This is the bar that touches first when a driverless cart docks. It has to cover the whole end of the cart and both corners, and run back at least 100 mm along the sides.

Datum: the middle of the end face. The body is 1,500 mm wide, with corners cut off by 100 mm. Two sprung plungers, 400 mm to either side, carry the bar. Each has a 16 mm spigot that reaches 84 mm ahead of the face, behind it a 25 mm head that ends at 59.4 mm, and an upright 6 x 32 mm spring pin at 75 mm.

The plungers travel 30 mm inwards, together or one alone, and the bar must neither jam nor touch the body. Along the sides, stay clear of parts that begin 190 mm behind the face. Above the plungers' axis only 18 mm is free. The springs push back with up to 360 N in all. Indoors; 240 a year.

One bent tube covers the end and both corners without a joint. I choose 30 x 2 mm tube in S355, powder coated. Pushed at the middle between the plungers it sees 360 x 800 / 4 = 72 N·m, on 1,155 mm³: 62 MPa. A push at a corner, 377 mm outside a plunger, drives that one in alone against 180 N and puts 180 x 800 x 377 / 1,177 = 46 N·m on the tube at its holes. They leave about 510 mm³ there: 90 MPa. If both corners are pushed at once, each takes the full 180 N: 180 x 377 = 68 N·m, or 133 MPa, the highest stress, and still far below the 355 MPa at which the steel yields.

The tube's centre is 75 mm ahead of the face, in line with the pins. It bends back at a radius of 160 mm and ends 135 mm behind the face. The returns stand 12 mm off the body, because the bar turns by about 2° when one plunger goes in alone, and that swings its ends sideways by about 8 mm.

The same tilt sets the holes. The spigots enter through 18 mm holes in the inner wall only, which leaves 1 mm all round for the 0.6 mm that they lean. The pin holes are 6 mm through both walls, so the 32 mm pin grips the tube and stands out 1 mm at each end. All holes are drilled after bending, so the 800 mm pitch is right.

CAD program (build123d, mm):

```python
"""Bumper tube. The origin lies midway between the tube's two ends, 135 mm behind the body's end face and level with the plungers' axis; y points ahead and z up."""

from build123d import *

WIDTH = 1500
LENGTH = 1950
END_POST_X = 400
BUMPER_D = 30
BUMPER_WALL = 2
BUMPER_R = 160
BUMPER_END_Y = 840
BUMPER_OUT, BUMPER_SIDE_GAP = 75, 12  # from the end face out to the tube's centre, and from the body's sides out to its legs, which must clear them when it slews
BUMPER_X = WIDTH / 2 + BUMPER_SIDE_GAP + BUMPER_D / 2
BUMPER_LEG = LENGTH / 2 + BUMPER_OUT - BUMPER_END_Y
SPIGOT_HOLE = 18
PIN_D = 6


def bars(points, d, low, high):
    """Upright round bars, to add as pins or take away as holes."""
    return [Solid.make_cylinder(d / 2, high - low, Plane((x, y, low))) for x, y in points]


def drills(holes):
    """Holes given as (mouth, direction, diameter, depth, tapped)."""
    return [Solid.make_cylinder(d / 2, depth, Plane(at, z_dir=way)) for at, way, d, depth, _ in holes]


def bent_u(d, width, height, radius, wall=0):
    """A U of rod or tube in the xy plane: its ends on the x axis, its back at y = height."""
    with BuildPart() as bow:
        with BuildLine() as path:
            FilletPolyline((-width / 2, 0), (-width / 2, height), (width / 2, height), (width / 2, 0), radius=radius)
        with BuildSketch(Plane.XZ):
            with Locations((-width / 2, 0)):
                Circle(d / 2)
                if wall:
                    Circle(d / 2 - wall, mode=Mode.SUBTRACT)
        sweep(path=path.line)
    return bow.part


with BuildPart() as tube:
    add(bent_u(BUMPER_D, 2 * BUMPER_X, BUMPER_LEG, BUMPER_R, BUMPER_WALL))
    add(drills([((s * END_POST_X, BUMPER_LEG, 0), (0, -1, 0), SPIGOT_HOLE, BUMPER_D, False) for s in (-1, 1)]), mode=Mode.SUBTRACT)
    add(bars([(s * END_POST_X, BUMPER_LEG) for s in (-1, 1)], PIN_D, -BUMPER_D, BUMPER_D), mode=Mode.SUBTRACT)

result = tube.part
```
